If the elbow of our robot runs away, this piece must stop it and be the only thing that suffers. It stands in a 20 mm reamed socket, 48 mm deep, in a cast aluminium housing that yields at 165 MPa. An M6 set screw reaches it from the side, 30 mm down.

A lug on the neighbouring arm strikes it sideways. The lug's near edge passes 8 mm above the socket's mouth, 102 mm from the elbow's axis. The blow brings about 80 J, and the motor can push 10 kN at that radius. A bonded polyurethane sleeve, 14 mm bore, 26 outside and 21 long, softens the contact. Above the mouth 30 mm of height are free. A fitter must be able to renew it on site. Two per robot: 600 a year.

Bending a soft steel pin takes up energy without a spring-back, so I turn it from normalised S355 bar, which bends far before it breaks.

The shank is 19.96 mm, a slip fit that the set screw holds. The neck is 13.96 mm and starts 8 mm inside the socket. That puts the bend 16 mm from the lug's edge and leaves 3 mm all round for the neck to lean into. It turns plastic at 13.96³ / 6 × 345 = 156 N·m, or 10 kN, about the motor's own push. With the motor cut, 80 J would bend it by 80 / 156 rad, 29°. A motor that still pushes brings 10 kN × 16 mm = 160 N·m, as much as the neck resists, so only hardening slows the elbow. Either way the neck meets the socket's mouth at about 20°. There the lever shrinks to 8 mm and the neck holds 156 / 8 = 19.5 kN, nearly twice the push, but it bears on the edge of the aluminium mouth. At 165 MPa that takes 19,500 / 165 = 118 mm², and a leaning neck touches far less, so the mouth is dented and the pin is not the only thing that suffers. The housing must change: a hardened steel bush, 30 mm outside, lines the socket over its whole depth, with a hole for the set screw, in a boss of 50 mm instead of 40. It spreads the load to 19,500 / (30 × 48) × (4 + 6 × 8 / 48) = 68 MPa, and even twice that stays below 165. How far the neck then bends is to be tested, with the motor pushing.

Until the neck touches the mouth, forty millimetres of full shank protect the aluminium: at 10 kN the peak pressure is 10,000 / (20 × 40) × (4 + 6 × 16 / 40) = 80 MPa, and hardening may nearly double that. The neck stands 22 mm out, just past the sleeve.

The model, in build123d:

```python
"""Elbow stop pin."""

from build123d import *

X = Vector(1, 0, 0)
Y = Vector(0, 1, 0)


def facing(out, x=0, y=0, z=0):
    """The plane through a point that looks along out."""
    return Plane((x, y, z), x_dir=Y if abs(out.X) > 0.99 else X - out * out.X, z_dir=out)


PITCH = {3: 0.5, 4: 0.7, 5: 0.8, 6: 1, 8: 1.25, 10: 1.5, 12: 1.75, 16: 2}
RUN_OUT = 2.5  # pitches of drilled hole under a blind thread
SLIP = 0.04  # comes off a spigot
STOP_D = 20
J3_NECK, J3_NECK_SUNK, J3_SOCKET, J3_STOP_FREE = 14, 8, 48, 22
ELBOW_STOP_PIN = [(0, -J3_SOCKET), (STOP_D - SLIP, -J3_SOCKET, 1), (STOP_D - SLIP, -J3_NECK_SUNK, 0.5), (J3_NECK - SLIP, -J3_NECK_SUNK, 1), (J3_NECK - SLIP, J3_STOP_FREE, 1), (0, J3_STOP_FREE)]


def broken(profile):
    """A turned outline with its chamfers drawn out, as (radius, z)."""
    points, result = [Vector(c[0] / 2, c[1]) for c in profile], []
    for k, (corner, p) in enumerate(zip(profile, points)):
        near = (points[k - 1], points[(k + 1) % len(points)])
        result += [p + (q - p).normalized() * corner[2] for q in near] if len(corner) > 2 else [p]
    return [(p.X, p.Y) for p in result]


def flat(outline):
    """A face from corners, rounded where they have a radius."""
    points = [c[:2] for c in outline]
    area = sum(a[0] * b[1] - a[1] * b[0] for a, b in zip(points, points[1:] + points[:1]))
    with BuildSketch() as sketch:
        Polygon(*(points if area > 0 else points[::-1]), align=None)
        for x, y, radius in (c for c in outline if len(c) > 2):
            fillet(sketch.vertices().sort_by_distance((x, y, 0))[0], radius)
    return sketch.sketch


def turned(profile, at=Plane.XY, mode=Mode.ADD):
    """Revolves a turned outline about a plane's normal."""
    revolve(Plane(at.origin, at.x_dir, -at.y_dir) * flat(broken(profile)), Axis(at.origin, at.z_dir), mode=mode)


def unreamed(d):
    """The stock drill that goes before a reamer."""
    return d - (0.2 if d <= 13 else 0.5)


def hole_steps(holes):
    """Diameters and depths of a hole; a port is a short thread with its tap drill carried through."""
    if holes.kind == "port":
        return [(holes.d, 1.5 * holes.d), (round(holes.d - PITCH[holes.d], 1), holes.depth)]
    if holes.kind == "tap" and not holes.through:
        return [(holes.d, holes.depth), (round(holes.d - PITCH[holes.d], 1), holes.depth + RUN_OUT * PITCH[holes.d])]
    if holes.kind == "ream" and not holes.through:
        return [(holes.d, holes.depth), (unreamed(holes.d), holes.depth + 1)]
    return [(holes.d, holes.depth)]


def drilled(*patterns):
    tools = []
    for holes in patterns:
        profile = [(0, 0)]
        for d, depth in hole_steps(holes):
            profile += [(d, profile[-1][1]), (d, -depth)]
        with BuildPart() as hole:
            turned(profile + [(0, profile[-1][1])])
        tools += [facing(holes.out, *spot) * hole.part for spot in holes.spots]
    add(tools, mode=Mode.SUBTRACT)


def make_round(profile, *holes):
    with BuildPart() as piece:
        turned(profile)
        if holes:
            drilled(*holes)
    return piece.part


result = make_round(ELBOW_STOP_PIN)
```
